Small pinion for the fast end of a servo's gear train, 20,000 a year. It turns on a fixed 2 mm pin at up to 5,700 rpm and passes on 24 mN m at stall.

Measure from the bush face that it stands on. From 0 to 1.5 mm a plastic wheel will be moulded round it, and must never slip. From 1.85 to 3.35 mm it drives a brass wheel with 49 teeth, module 0.3, profile shift -0.4, on a centre 9 mm away. At 3.7 mm another steel gear on the same pin rests on its end and turns at a different speed. Greased, -10 to 60 °C.

At module 0.3, a 9 mm centre distance needs 60 teeth between the two gears, so this one has 11. So few teeth would be undercut, and a profile shift of +0.4 prevents that while balancing the wheel's -0.4. The root is then 2.79 mm across, leaving 0.39 mm of wall round the bore.

The teeth run the full 3.7 mm. The hob passes straight through, and the lower teeth become the key that the plastic grips, with no knurl or flat to add. The same length holds the next gear at its height.

It is 42CrMo4 steel, since the tooth force is 24 / 1.65 = 15 N on a thin rim. Turning and reaming in one chucking keep bore and blank true to each other. The bore is 2.01 mm, for 0.01 mm of play on the pin.

CAD program (build123d, mm):

```python
"""First pinion."""

from functools import cache
from math import acos, atan2, cos, hypot, pi, radians, sin, tan
from typing import NamedTuple
from build123d import *

UPPER_SEAM = 23
REBATE = 1.3


class Gear(NamedTuple):
    teeth: int
    module: float
    shift: float
    tip_d: float
    backlash: float = 0
    pressure_angle: float = 20

    @property
    def root_d(self):
        return self.module * (self.teeth + 2 * self.shift - 2.5)


FIRST_PINION = Gear(11, 0.3, 0.4, 4.14)
FINE_FACE = 1.5
END_FLOAT, RUNNING_GAP = 0.15, 0.2  # a gear that rises by its float still clears its neighbour by the gap
WHEEL_GAP = END_FLOAT + RUNNING_GAP
PIN_D = 2
PIN_PLAY = 0.01
BORE_D = PIN_D + PIN_PLAY
FLANGE_T = 0.3
DECK_Z = UPPER_SEAM - REBATE
DECK_T = 1.4
DECK_TOP = DECK_Z + DECK_T
FIRST_Z = DECK_TOP + FLANGE_T
SECOND_Z = FIRST_Z + FINE_FACE + WHEEL_GAP
OUTPUT_Z = SECOND_Z + FINE_FACE + WHEEL_GAP


def level(z):
    return Plane.XY.offset(z)


def half_section(*corners):
    """A section to revolve about z, from its corners as (diameter, z)."""
    with BuildSketch(Plane.XZ) as section:
        Polygon(*[(d / 2, z) for d, z in corners], align=None)
    return section.sketch


def toothed(gear, tip_d):
    """The outline that a round-nosed hob leaves, out to tip_d, with a tooth on +x."""
    z, m, alpha = gear.teeth, gear.module, radians(gear.pressure_angle)
    pitch_r, step = m * z / 2, 2 * pi / z
    nose = m * (pi / 4 - 1.25 * tan(alpha)) / tan(pi / 4 - alpha / 2)
    thickness = m * (pi / 2 + 2 * gear.shift * tan(alpha)) - gear.backlash

    def flank(r):
        roll = acos(pitch_r * cos(alpha) / r)
        return r, thickness / (2 * pitch_r) + tan(alpha) - alpha - tan(roll) + roll

    def root(normal):
        u, v = gear.backlash / 2 + nose * cos(normal), gear.root_d / 2 - pitch_r + nose * (1 - sin(normal))
        s = -v / tan(normal)
        return hypot(s, pitch_r + v), step / 2 - atan2(s, pitch_r + v) + (s - u) / pitch_r

    form_r = root(alpha)[0]
    side = [flank(form_r + (tip_d / 2 - form_r) * k / 4) for k in range(5)]
    foot = [side[0], root(radians(45))]
    gap = [*foot, (gear.root_d / 2, step / 2), *[(r, step - a) for r, a in reversed(foot)]]
    with BuildSketch() as outline:
        with BuildLine():
            for turn in (k * step for k in range(z)):
                place = lambda spots: [(r * cos(turn + a), r * sin(turn + a)) for r, a in spots]
                Spline(place([(r, -a) for r, a in side]))
                ThreePointArc(place([(tip_d / 2, k * side[-1][1]) for k in (-1, 0, 1)]))
                Spline(place(reversed(side)))
                Spline(place(gap))
        make_face()
    return outline.sketch


def tooth_gaps(gear, z=0):
    """What the hob takes from a blank."""
    with BuildSketch(level(z)) as gaps:
        Circle(gear.tip_d / 2 + 0.5)
        add(toothed(gear, gear.tip_d + 0.03), mode=Mode.SUBTRACT)
    return gaps.sketch


BREAK = 0.1  # on turned edges


def blank(bore_d, *steps, lead=0.15):
    """The corners (diameter, z) of a bored blank whose outside is steps of (diameter, length), from z = 0 up."""
    top = sum(length for _, length in steps)
    outside, z = [], 0
    for k, (d, length) in enumerate(steps):
        low = k == 0 or steps[k - 1][0] < d
        high = k == len(steps) - 1 or steps[k + 1][0] < d
        outside += [(d - 2 * lead, z), (d, z + lead)] if low else [(d, z)]
        z += length
        outside += [(d, z - lead), (d - 2 * lead, z)] if high else [(d, z)]
    return [(bore_d, 0), *outside, (bore_d, top)]


FIRST_PINION_BLANK = blank(BORE_D, (FIRST_PINION.tip_d, OUTPUT_Z - FIRST_Z), lead=BREAK)


def hobbed(corners, gear):
    with BuildPart() as pinion:
        revolve(half_section(*corners))
        extrude(tooth_gaps(gear), amount=corners[-1][1], mode=Mode.SUBTRACT)
    return pinion.part


@cache
def make_first_pinion():
    return hobbed(FIRST_PINION_BLANK, FIRST_PINION)


result = make_first_pinion()
```
